One block carries one driven wheel of a small robot and holds its gear motor. 20 a year, dry indoor use. Zero: axle line, on the inner face of the body's wall; y up, z out to the wheel, mm.

- Wall: 2 thick, with a 30.4 hole on the axle and 4.5 holes at (±12, 24).
- Floor: top at y -18, 2 thick, with 5 mm holes at x ±15, z -7 and -33.
- Two 6802 bearings (15 x 24 x 5), from z -16 and z 5, already on their axle, enter from outside. A 1.5 shim and a DIN 472 circlip, 24 x 1.2, follow.
- Wheel: 192 N up at z 43. Its bolts and nuts turn outside radius 19, from z 12.
- Gearbox: 37 diameter, centred at y 7, face at z -39. M3 threads on a 31 circle take 3 mm of screw at most.
- A 19 mm coupling turns between motor and axle.
- Cables cross above the coupling, over y 15.

Wheel and motor must share one line, so I mill the block from solid 6061, 40 x 48 mm and 40.5 mm long, with a 30 mm nose through the wall.

Both bearings slide into one 24 mm H7 bore, cut from the nose in the same set-up as the nose itself. A shoulder at z -16 stops the inner one. The circlip's groove starts at z 11.5, after the shim. The outer bearing takes 192 x 56.5 / 21 = 517 N, and bends the nose at the wall by only about 2.5 MPa.

Behind the shoulder a 21.5 mm bore clears the coupling by 1.25 mm. A 37.1 mm recess, 1.5 mm deep, centres the gearbox. Three screws reach it through pockets from the front. They bear on 3.3 mm of metal, so an M3 x 6 enters 2.7 mm. A saddle 22 mm wide, cut down to y 14.5, lets the cables cross. M4 threads face the wall's and the floor's holes.

The model, in build123d:

```python
"""Bearing block. z is the axle. The block lies against the wheel well on z = 0, with its nose through it."""

import math
from build123d import *

LOW = Align.CENTER, Align.CENTER, Align.MIN
HIGH = Align.CENTER, Align.CENTER, Align.MAX
CLEAR = {3: 3.4, 4: 4.5, 5: 5.5, 6: 6.6}  # clearance holes
LEAD_IN = 0.5
SHEET = 2
FLOOR_Z = 30
WHEEL_R = 50
MOTOR_D = 37  # gearbox diameter
MOTOR_OFF = 7  # shaft from the gearbox's middle
MOTOR_RING = 31  # circle of the six M3 threads, diameter
AXLE_UP = WHEEL_R - FLOOR_Z - SHEET  # above the floor plate
AXLE_BEARING = BEARING_BORE, BEARING_D, BEARING_W = 15, 24, 5  # 6802
INNER_BEARING_Z, BEARING_SPAN = -16, 21
OUTER_BEARING_Z = INNER_BEARING_Z + BEARING_SPAN
SEAT_PLAY = 0.01
SHIM_T = 1.5
SHIM_Z = OUTER_BEARING_Z + BEARING_W
GROOVE_D, GROOVE_W, GROOVE_Z = 25.2, 1.3, SHIM_Z + SHIM_T
MOTOR_BACK, MOTOR_PILOT, MOTOR_PLAY = 39, 1.5, 0.1
BLOCK_W, BLOCK_H, BLOCK_L, BLOCK_R, CHAMBER_D = 40, 48, MOTOR_BACK + MOTOR_PILOT, 2, 21.5
NOSE_D = 30
NOSE_L = 15
SADDLE_BACK, SADDLE_W, SADDLE_UP = 22, 22, 14.5  # a way for cables
MOTOR_WALL, MOTOR_SINK = 3.3, 6.5  # under the motor screws' heads, and round them
MOTOR_SCREWS = [(MOTOR_RING / 2 * math.cos(math.radians(a)), MOTOR_OFF + MOTOR_RING / 2 * math.sin(math.radians(a))) for a in (30, 90, 150)]
FOOT_SCREWS = [(x, back) for x in (-15, 15) for back in (7, 33)]
FOOT_TAP = 8
FOOT_DRILL = 9.5
WELL_SCREWS = [(x, 24) for x in (-12, 12)]


def facing(at, way, x_dir=None):
    """A place whose z points the given way."""
    return Plane(at, x_dir=x_dir, z_dir=way).location


def drilled(diameter, depth):
    """The room of a blind hole that runs down from z = 0 and ends in the drill's point."""
    with BuildPart() as hole:
        Cylinder(diameter / 2, depth, align=HIGH)
        with Locations((0, 0, -depth)):
            Cone(0, diameter / 2, diameter / 2 / math.tan(math.radians(59)), align=HIGH)
    return hole.part


seat, pilot = (BEARING_D + SEAT_PLAY) / 2, (MOTOR_D + MOTOR_PLAY) / 2
with BuildPart() as block:
    with BuildSketch(), Locations((0, BLOCK_H / 2 - AXLE_UP)):
        RectangleRounded(BLOCK_W, BLOCK_H, BLOCK_R)
    extrude(amount=-BLOCK_L)
    Cylinder(NOSE_D / 2, NOSE_L, align=LOW)
    Hole(CHAMBER_D / 2)
    with Locations((0, 0, NOSE_L)):  # one H7 seat for both 6802 bearings, between its shoulder and a circlip
        Cylinder(seat, NOSE_L - INNER_BEARING_Z, align=HIGH, mode=Mode.SUBTRACT)
    chamfer(block.edges().group_by(Axis.Z)[-1], LEAD_IN)
    with Locations((0, 0, GROOVE_Z)):
        Cylinder(GROOVE_D / 2, GROOVE_W, align=LOW, mode=Mode.SUBTRACT)
    with Locations((0, MOTOR_OFF, -BLOCK_L)):
        Cylinder(pilot, MOTOR_PILOT, align=LOW, mode=Mode.SUBTRACT)
        Cone(pilot + LEAD_IN, pilot, LEAD_IN, align=LOW, mode=Mode.SUBTRACT)
    with Locations(*MOTOR_SCREWS):
        Hole(CLEAR[3] / 2)
        Cylinder(MOTOR_SINK / 2, MOTOR_BACK - MOTOR_WALL, align=HIGH, mode=Mode.SUBTRACT)
    with Locations((0, SADDLE_UP, -SADDLE_BACK)):
        Box(BLOCK_W, BLOCK_H, SADDLE_W, align=(Align.CENTER, Align.MIN, Align.CENTER), mode=Mode.SUBTRACT)
    with Locations(*WELL_SCREWS):
        Cylinder(2, SADDLE_BACK, align=HIGH, mode=Mode.SUBTRACT)  # M4
    with Locations(*[facing((x, -AXLE_UP, -back), (0, -1, 0)) for x, back in FOOT_SCREWS]):
        Cylinder(2, FOOT_TAP, align=HIGH, mode=Mode.SUBTRACT)  # M4
        add(drilled(3.3, FOOT_DRILL), mode=Mode.SUBTRACT)

result = block.part
```
